- The part closes the back of a toy robot's forearm and shares the elbow and wrist joints with a front half. Left and right arms have the same interfaces; 400,000 a year.
- Datum: elbow axis along x, seam at y 0, z up the straight arm, mm.
- Upper arm: two blind sockets, 5.2 across, from x ±9.8 to ±12.1, each with a 5 x 1.5 friction ring, squeezed to 1.2, on the pivot in front of it. Two fins 1.8 thick at x ±2 hang behind the elbow down to z 8; they must stop the arm when it is straight. It bends forward 80°.
- Fist: a 6 peg on the z axis entering at z -37, with a 10.9 flange 1.8 to 3.4 above that and a 6 x 1.5 ring at 4.5. It turns endlessly.
- Front half: two 4.8 posts along y at z -13 and -24. They reach 1 past the seam and take 2.3 tapping screws with 4.4 heads.
- Loads: posing by hand, indoors.

Since both arms ask for the same joints, I keep the sleeve symmetrical about its middle, and one ABS mould design serves left and right.

The elbow is half of a 10.6 radius ball with flats at x ±8.6. Half-trunnions 5 across stand on the flats and reach x ±11.8, just short of the sockets' ends. The friction rings bear on the flats.

A slot 6.6 wide takes the two fins, which span 5.8. Its floor at z 8 meets their tips when the arm is straight, and a thick plate behind the floor backs it.

At the wrist, two plates trap the fist's flange between them, and a wider seat in the second squeezes the ring. Screw heads sit in two wells at the back, out of sight from the front. The wall is 1.6, and a line 0.4 deep marks the cuff at z -31.5.

The part in CadQuery (millimetres):

```python
"""Forearm rear."""

import math
import cadquery as cq

WALL = 1.6
SKIN_DRAFT = 1.5
DRAFT = 0.7
SEAM = 0.04  # each half ends this short of the middle, so that the bosses close first
LINE_W, LINE_DEPTH, LINE_DRAFT = 0.5, 0.4, 0.5  # panel lines
REACH = 36  # bosses and ribs are drawn this long and end in the wall
CLEAR_R = 1.25
POST_R, WELL_R, BOSS_R, SPIGOT = 2.4, 2.4, 3.7, 1
CORD, SQUEEZED = 1.5, 1.2  # O-ring, free and fitted; it runs dry
RING_PLATE = (3.6, 6.4)
RING_AT = 4.5
FORE_L = 37
BALL_R, BALL_FLAT, TRUNNION_R, TRUNNION_X, ELBOW_FIN = 10.6, 8.6, 2.5, 11.8, 8
FIN_X, FIN_T = 2, 1.8
FOREARM = [(-39, -10.6, 10.6, -10.2, 10.2, 0.62, 0.62), (-34, -13.6, 13.6, -13, 13, 0.64, 0.64),
           (-23, -15.7, 15.7, -14.8, 14.8, 0.64, 0.64), (-13, -14.4, 14.4, -13.6, 13.6, 0.62, 0.62),
           (-8, -11.8, 11.8, -11.2, 11.2, 0.58, 0.58), (-4.5, -7.5, 7.5, -7.5, 7.5, 0.56, 0.56)]
FORE_LINE_Z = -31.5
FORE_SCREWS = [(0, -13), (0, -24)]
WRIST_PEG_R = 3


def slope(degrees):
    return math.tan(math.radians(degrees))


def slab(z, width, height, start, end):
    """A rectangle round height z, drawn from y = start to end; it widens by the draft on the way."""
    more = 2 * abs(end - start) * slope(DRAFT)
    return (
        cq.Workplane("XZ", origin=(0, start, z))
        .rect(width, height)
        .workplane(offset=start - end)
        .rect(width + more, height + more)
        .loft(ruled=True)
    )


def wedge(z, width, height, draft=-DRAFT, reach=REACH):
    """A rectangle drawn to both sides of the parting plane, with draft on each."""
    more = 2 * reach * slope(draft)
    return (
        cq.Workplane("XZ", origin=(0, -reach, z))
        .rect(width + more, height + more)
        .workplane(offset=-reach)
        .rect(width, height)
        .workplane(offset=-reach)
        .rect(width + more, height + more)
        .loft(ruled=True)
    )


def layer(low, high):
    """All between two heights, with draft on both faces."""
    return wedge((low + high) / 2, 160, high - low)


def turned(spot, profile):
    """A profile of (radius, y) revolved about the line along the pull through spot (x, z)."""
    return (
        cq.Workplane("XY", origin=(spot[0], 0, spot[1]))
        .polyline(profile)
        .close()
        .revolve(360, (0, 0), (0, 1))
    )


def pin(spot, radius, start, end, draft=DRAFT):
    """A round pin of that radius at start; it widens by the draft toward end."""
    return turned(spot, [(0, start), (radius, start), (radius + abs(end - start) * slope(draft), end), (0, end)])


def section(z, u0, u1, v0, v1, k0, k1, crown):
    """Two smooth arches that meet in the parting plane and lean away from it by the draft."""
    top, edges = u0 + (u1 - u0) * crown, []
    for high in (v0, v1):
        a, b = u0 + slope(SKIN_DRAFT) * k0 * abs(high), u1 - slope(SKIN_DRAFT) * k1 * abs(high)
        poles = [(u0, 0), (a, k0 * high), (top + k0 * (a - top), high), (top + k1 * (b - top), high), (b, k1 * high), (u1, 0)]
        p = [cq.Vector(x, y, z) for x, y in poles[::1 if high > 0 else -1]]
        edges.append(cq.Edge.makeSpline(
            [p[0], (p[2] + p[3]) * 0.5, p[5]],
            tangents=[(p[1] - p[0]) * 6, (p[3] - p[2]) * 3, (p[5] - p[4]) * 6],
            parameters=[0, 0.5, 1],
            scale=False,
        ))
    return cq.Wire.assembleEdges(edges)


def even(rows, count):
    """Rows at even steps, on curves that pass through the given ones and never overshoot them."""
    steps = [math.hypot(b[0] - a[0], max(abs(v - u) for u, v in zip(a[1:5], b[1:5]))) for a, b in zip(rows, rows[1:])]
    rates = [[(v - u) / h for u, v in zip(a, b)] for a, b, h in zip(rows, rows[1:], steps)]
    slopes = [rates[0], *([2 * p * q / (p + q) if p * q > 0 else 0 for p, q in zip(a, b)] for a, b in zip(rates, rates[1:])), rates[-1]]
    out = []
    for i in range(count):
        s, k = i * sum(steps) / (count - 1), 0
        while k < len(steps) - 1 and s > steps[k]:
            s, k = s - steps[k], k + 1
        t, h = s / steps[k], steps[k]
        out.append([(1 + 2 * t) * (1 - t) ** 2 * a + t * (1 - t) ** 2 * h * p + t * t * (3 - 2 * t) * b + t * t * (t - 1) * h * q
                    for a, b, p, q in zip(rows[k], rows[k + 1], slopes[k], slopes[k + 1])])
    return out


def sculpt(rows, inset=0, count=14):
    """A smooth solid through rows. With inset it is the room that a ball of that radius leaves inside."""
    rows = [(*r, 0.5) for r in rows]
    if inset:
        fine = even(rows, 600)
        rows = []
        for row in even([r for r in fine if fine[0][0] + inset <= r[0] <= fine[-1][0] - inset], 40):
            near = [(r, math.sqrt(inset ** 2 - (r[0] - row[0]) ** 2)) for r in fine if abs(r[0] - row[0]) < inset]
            rows.append([row[0], *(s * max(s * r[i] + d for r, d in near) for i, s in zip(range(1, 5), (1, -1, 1, -1))), *row[5:]])
    return cq.Workplane(obj=cq.Solid.makeLoft([section(*r) for r in even(rows, count)]))


def elbow_ball(inset):
    radius, flat = BALL_R - inset, BALL_FLAT - inset
    rim = math.sqrt(radius ** 2 - flat ** 2)
    return (
        cq.Workplane("XY")
        .moveTo(-flat, rim)
        .threePointArc((0, radius), (flat, rim))
        .lineTo(flat + 0.1, 0)
        .lineTo(-flat - 0.1, 0)
        .close()
        .revolve(360, (0, 0), (1, 0))
    )


# the skin, with a lead-in at both ends of the trunnions
trunnions = (
    cq.Workplane("XY")
    .polyline([(-TRUNNION_X, 0), (-TRUNNION_X, TRUNNION_R - 0.4), (0.4 - TRUNNION_X, TRUNNION_R),
               (TRUNNION_X - 0.4, TRUNNION_R), (TRUNNION_X, TRUNNION_R - 0.4), (TRUNNION_X, 0)])
    .close()
    .revolve(360, (0, 0), (1, 0))
)
line = wedge(FORE_LINE_Z, 40, LINE_W, LINE_DRAFT, reach=18)
sleeve = sculpt(FOREARM).cut(line.cut(sculpt(FOREARM, LINE_DEPTH)))
outside = sleeve.intersect(layer(-FORE_L, -4.8)).union(elbow_ball(0)).union(trunnions)
room = sculpt(FOREARM, WALL).intersect(layer(WALL - FORE_L - 0.3, -6.4)).union(elbow_ball(WALL))

ribs = []  # bosses and ribs that stand in the room
notches = []  # cuts that open toward the parting
windows = []  # cuts that open away from it

# bosses that take a screw's head, with a socket for the post that they close on
seat = SPIGOT + WALL
for spot in FORE_SCREWS:
    ribs.append(pin(spot, BOSS_R, 0, REACH))
    notches.append(pin(spot, POST_R + 0.1, SPIGOT, -0.5, 8))
    windows.append(turned(spot, [(0, SPIGOT - 0.3), (CLEAR_R, SPIGOT - 0.3), (CLEAR_R, seat), (WELL_R, seat),
                                 (WELL_R + REACH * slope(DRAFT), seat + REACH), (0, seat + REACH)]))

# the seat of the wrist peg: a bearing plate, and behind its flange a plate round its friction ring
for low, high in ((0, WALL), RING_PLATE):
    ribs.append(slab((low + high) / 2 - FORE_L, 36, high - low, 0, REACH))
bore, groove, lip = WRIST_PEG_R + 0.1, WRIST_PEG_R + SQUEEZED, RING_AT + CORD / 2 + 0.15
notches.append(
    cq.Workplane("XZ", origin=(0, 0, -FORE_L))
    .polyline([(0, -0.8), (bore, -0.8), (bore, 2.6), (groove, 2.6), (groove, lip), (bore, lip + 0.1),
               (bore, RING_PLATE[1] + 0.8), (0, RING_PLATE[1] + 0.8)])
    .close()
    .revolve(360, (0, 0), (0, 1))
)

# a slot for the upper arm's fins, whose floor stops the straight arm
wide = 2 * FIN_X + FIN_T + 0.8
ribs.append(slab(ELBOW_FIN - 0.4, 14, 3.2, 0, REACH))
windows.append(slab(ELBOW_FIN + 2.5, wide, 5, -0.5, 9))

# the room and all that lies beyond the rim, less the ribs
hollow = cq.Workplane("XY").box(400, 100, 400).translate((0, SEAM - 50, 0)).union(room)
for rib in ribs:
    hollow = hollow.cut(rib)

result = outside.cut(hollow)
for tool in notches + windows:
    result = result.cut(tool)
```
